A vacuum cup hangs from its robot holder by this one piece, which also carries the air. Heights are from the underside of the cup's steel plate, up positive.
- Plate: 10.2 mm bore up to 6.75 mm, then a 13.6 mm seal seat up to the top face at 8 mm. The underside round the bore is flat to 15.4 mm diameter. Stud and plate must stay together when off the holder.
- Holder: M10 x 1.5 tapped hole, 10 mm deep, whose end face seats on the plate's top.
- Below: a plastic disc at -3.8 mm with an 8 mm opening on the axis. Air also comes in sideways above it, so keep a gap of at least 0.5 mm.
- Tightening is from below, through that opening, with up to 8 N m. There is no access from the side.
- Air passage at least 5 mm across.
- Pull up to 480 N.
- Indoors, some oil. 5,000 a year.

Everything here is round except the drive, so the stud is turned from free-cutting steel bar, then broached and nickel-plated.

A 13.5 mm head, 3 mm high, carries the plate and leaves 0.8 mm for air above the disc. A 6 mm key measures 6.9 mm over its corners and passes the 8 mm opening, so the head has a 6.1 mm hexagon socket, 4.5 mm deep. The 6 mm bore serves as its pilot hole and as the air passage.

Round that bore the thread root keeps 24 mm2. Tightening to 8 N m gives about 8 / (0.2 x 0.010) = 4,000 N, or 167 MPa; the 480 N pull alone is 20 MPa.

A straight knurl, 10.28 mm over its crests and 5.2 mm long, presses into the plate. After a plain run-out the thread starts at 7.5 mm, below the plate's top, so the holder can seat fully. The stud stands 7 mm out of the plate.

The model, in CadQuery:

```python
"""Hollow stud. The head bears on z = 0 and carries the lift; the thread points up. The knurl is drawn over its crests."""

import cadquery as cq

EDGE_BREAK = 0.3
PLATE_H = 8
SHANK_HOLE_D = 10.2
STUD_D = 10
STUD_H = 7
STUD_CHAMFER = 1
PASSAGE_D = 6
PASSAGE_CHAMFER = 0.5
KNURL_L = 5.2  # straight knurl under the head, pressed into the plate
KNURL_GRIP = 0.08  # of the rolled crests in the plate's bore
KNURL_LEAD = 0.5
STUD_HEAD_D = 13.5
STUD_HEAD_H = 3
STUD_SOCKET_AF = 6.1  # for a 6 mm key to ISO 2936
STUD_SOCKET_DEPTH = 4.5
STUD_L = PLATE_H + STUD_H
KNURL_D = SHANK_HOLE_D + KNURL_GRIP


bore, shank, knurl, head = PASSAGE_D / 2, STUD_D / 2, KNURL_D / 2, STUD_HEAD_D / 2
stud = (
    cq.Workplane("XZ")
    .polyline([
        (bore + PASSAGE_CHAMFER, -STUD_HEAD_H),
        (head - EDGE_BREAK, -STUD_HEAD_H),
        (head, -STUD_HEAD_H + EDGE_BREAK),
        (head, 0),
        (knurl, 0),
        (knurl, KNURL_L - KNURL_LEAD),
        (shank, KNURL_L),
        (shank, STUD_L - STUD_CHAMFER),
        (shank - STUD_CHAMFER, STUD_L),
        (bore + PASSAGE_CHAMFER, STUD_L),
        (bore, STUD_L - PASSAGE_CHAMFER),
        (bore, -STUD_HEAD_H + PASSAGE_CHAMFER),
    ])
    .close()
    .revolve(360, (0, 0), (0, 1))
)

# Hexagon socket: the cup is tightened into its holder from the suction side
socket = (
    cq.Workplane("XY")
    .workplane(offset=-STUD_HEAD_H)
    .polygon(6, STUD_SOCKET_AF, circumscribed=True)
    .extrude(STUD_SOCKET_DEPTH)
    .rotate((0, 0, 0), (0, 0, 1), 30)
)

result = stud.cut(socket)
```
